Four of these legs carry a 115 g drone, 400,000 a year in all. Each also encloses the lower end of a motor and lets a signal light shine out. The leg meets a flat pad 25 mm above the ground; the datum is the rotor's axis on that pad. The motor, 8.5 mm across, stands 9.5 mm inboard and hangs 15 mm below the pad. Its holder, 10.5 mm across there and 7 mm round the rotor's axis, reaches 5.5 mm down. Under it the rotor shaft's head and washer, up to 5 mm across, turn as low as 6.9 mm below the pad. Two leads from the motor and two from the light, up to 0.7 mm thick, run up beside the holder. The motor runs warm and must not slip down by more than 0.4 mm, or its gear no longer covers the full width of the mating teeth. Two 1.4 x 4 mm screws come from above, 17.6 mm inboard and 5.25 mm outboard, through a 1 mm plate whose underside is 1 mm above the pad. The pad is the underside of a 1 mm floor, which fills that gap. Holder and leads pass through an opening in it, 13.2 mm across round the motor and 7.2 mm round the rotor's axis, with straight sides between; a slot 3.4 mm wide runs on from this opening to each screw, its ends rounded about them. The light is on a round board 6.6 mm across, below the motor. The craft may fall 1 m onto one leg, with 1.1 J.

The light calls for a clear material, so the leg is moulded in smoked ABS with a 0.95 mm wall. It narrows from a broad flange at the pad to a rounded tip about 11 mm across, under the motor.

Three stepped ribs inside do two jobs. Their lower steps carry the light board, and their tops end 0.3 mm under the motor's can, so the gears keep their full width of contact.

A slot of 2.2 x 7 mm in each side lies beside the bare part of the can and lets air reach it. These slots need two side slides; everything else draws straight.

The two screw bosses rise through the pad and end 0.1 mm short of the plate. The screws therefore clamp the pad itself between plate and leg. About 2.9 mm of screw sits in each boss, which a web ties to the wall. The fall onto one leg is to be tested.

The part in CadQuery (millimetres):

```python
"""Foot. The origin is on the ground under the rotor's axis, 25 mm below the datum on the pad; +x points outboard and +z up."""

import math
import cadquery as cq

WALL, RIB, DRAFT = 1.0, 1.0, 0.6
POD_R = 10.5
FOOT_SEAT_Z = 25
SLOT_R = 0.5
PLAY = 0.15
FOOT_TIP, FOOT_TIP_R, FOOT_TIP_Z = ((-9.7, 5.6), (-8.6, 5.4)), 3, 3
FOOT_NECK, FOOT_NECK_Z = ((-9.7, 7.6), (-1.2, 7.3)), 22
FOOT_FLANGE, FOOT_LAND = (((-11, 7.8), (-0.3, 8)), ((-12.6, 7.8), (0, 9))), 0.6
FOOT_VENT, FOOT_VENT_AT = (2.2, 7), (FOOT_NECK[0][0], 13.5)  # a slot in each side, where the motor's can is bare
FOOT_WALL = 0.95
CENTRES = 9.5
MOTOR_X = -CENTRES
MOTOR_L = 20
MOTOR_Z = 30
MOTOR_LEDGE_Z = MOTOR_Z - MOTOR_L - 0.3
PLATE_Z, PLATE_T = FOOT_SEAT_Z + WALL, 1
FOOT_SCREWS = (-17.6, 5.25)
FOOT_BOSS_D = 3.2
FOOT_PINCH = 0.1  # the foot's bosses end so far under the plate, so that the screws clamp the pad
FOOT_SCREW = (1.4, 4)
PILOT = {1.7: 1.35, 1.4: 1.1}
LIGHT_D = 6.6
FOOT_LIGHT_AT = (MOTOR_X, 0, 3.6)


def tan(degrees):
    return math.tan(math.radians(degrees))


def polar(r, degrees):
    return r * math.cos(math.radians(degrees)), r * math.sin(math.radians(degrees))


def pin(x, d, z0, z1, draft=0.0):
    """A round feature of diameter d at z0, which narrows by the draft toward z1."""
    if not draft:
        return cq.Workplane("XY", origin=(x, 0, z0)).circle(d / 2).extrude(z1 - z0)
    return cq.Workplane(obj=cq.Solid.makeCone(d / 2, d / 2 - (z1 - z0) * tan(draft), z1 - z0, cq.Vector(x, 0, z0)))


def rib(r, z):
    """A rib from the radius r outward, which narrows by the draft from the ground to z."""
    length, width, lean = 12 - r, RIB + 0.2, z * tan(DRAFT)
    return (
        cq.Workplane("XY", origin=(r + length / 2, 0, 0))
        .rect(length, width)
        .workplane(offset=z)
        .rect(length - 2 * lean, width - 2 * lean)
        .loft(ruled=True)
    )


def egg(z, first, second, grow=0.0):
    """Two circles (x, radius) on the x axis, with their tangents."""
    (x0, r0), (x1, r1) = (first[0], first[1] + grow), (second[0], second[1] + grow)
    c = (r0 - r1) / (x1 - x0)
    s = math.sqrt(1 - c * c)
    return (
        cq.Workplane("XY", origin=(0, 0, z))
        .moveTo(x0 + r0 * c, r0 * s)
        .threePointArc((x0 - r0, 0), (x0 + r0 * c, -r0 * s))
        .lineTo(x1 + r1 * c, -r1 * s)
        .threePointArc((x1 + r1, 0), (x1 + r1 * c, r1 * s))
        .close()
    )


def loft(sections):
    return cq.Workplane(obj=cq.Solid.makeLoft([section.val() for section in sections]))


def foot_body(t):
    """The foot, t under its surface."""
    across = 1.1 * t  # the outboard wall slopes
    tip = [(t + (FOOT_TIP_Z - t) * (1 - c), -across - (FOOT_TIP_R - t) * (1 - s) - 0.3 * c) for c, s in (polar(1, a) for a in (0, 25, 50, 70, 90))]
    return (
        loft([egg(z, *FOOT_TIP, grow) for z, grow in tip])
        .union(loft([egg(FOOT_TIP_Z, *FOOT_TIP, -across), egg(FOOT_NECK_Z + t, *FOOT_NECK, -t)]))
        .union(loft([egg(z + t, *outline, -t) for z, outline in zip((FOOT_NECK_Z, FOOT_SEAT_Z - FOOT_LAND), FOOT_FLANGE)]))
        .union(egg(FOOT_SEAT_Z - FOOT_LAND + t, *FOOT_FLANGE[1], -t).extrude(FOOT_LAND))
    )


def foot_vents():
    return (
        cq.Workplane("XY")
        .box(FOOT_VENT[0], 2 * POD_R, FOOT_VENT[1])
        .edges("|Y")
        .fillet(SLOT_R)
        .translate((FOOT_VENT_AT[0], 0, FOOT_VENT_AT[1]))
    )


room = foot_body(FOOT_WALL)
for x in FOOT_SCREWS:  # screw bosses, tied to the wall
    room = room.cut(pin(x, FOOT_BOSS_D + 0.2, 12, FOOT_SEAT_Z + WALL, 0.5))
    tie = cq.Workplane("XY", origin=(x + math.copysign(2.5, x), 0, FOOT_NECK_Z)).box(5, 2, FOOT_SEAT_Z - FOOT_NECK_Z, centered=(True, True, False))
    room = room.cut(tie)
for angle in (60, 180, 300):  # stepped ribs carry the light board, and keep the motor from sliding out of mesh
    for r, z in ((LIGHT_D / 2 - 0.7, FOOT_LIGHT_AT[2]), (LIGHT_D / 2 + PLAY, MOTOR_LEDGE_Z)):
        room = room.cut(rib(r, z).rotate((0, 0, 0), (0, 0, 1), angle).translate((MOTOR_X, 0, 0)))

foot = foot_body(0).cut(room)
for x in FOOT_SCREWS:
    foot = foot.union(pin(x, FOOT_BOSS_D - 0.07, FOOT_SEAT_Z, PLATE_Z - FOOT_PINCH))
    foot = foot.cut(pin(x, PILOT[FOOT_SCREW[0]], PLATE_Z + PLATE_T - FOOT_SCREW[1] - 0.5, PLATE_Z))
foot = foot.cut(foot_vents())

result = foot
```
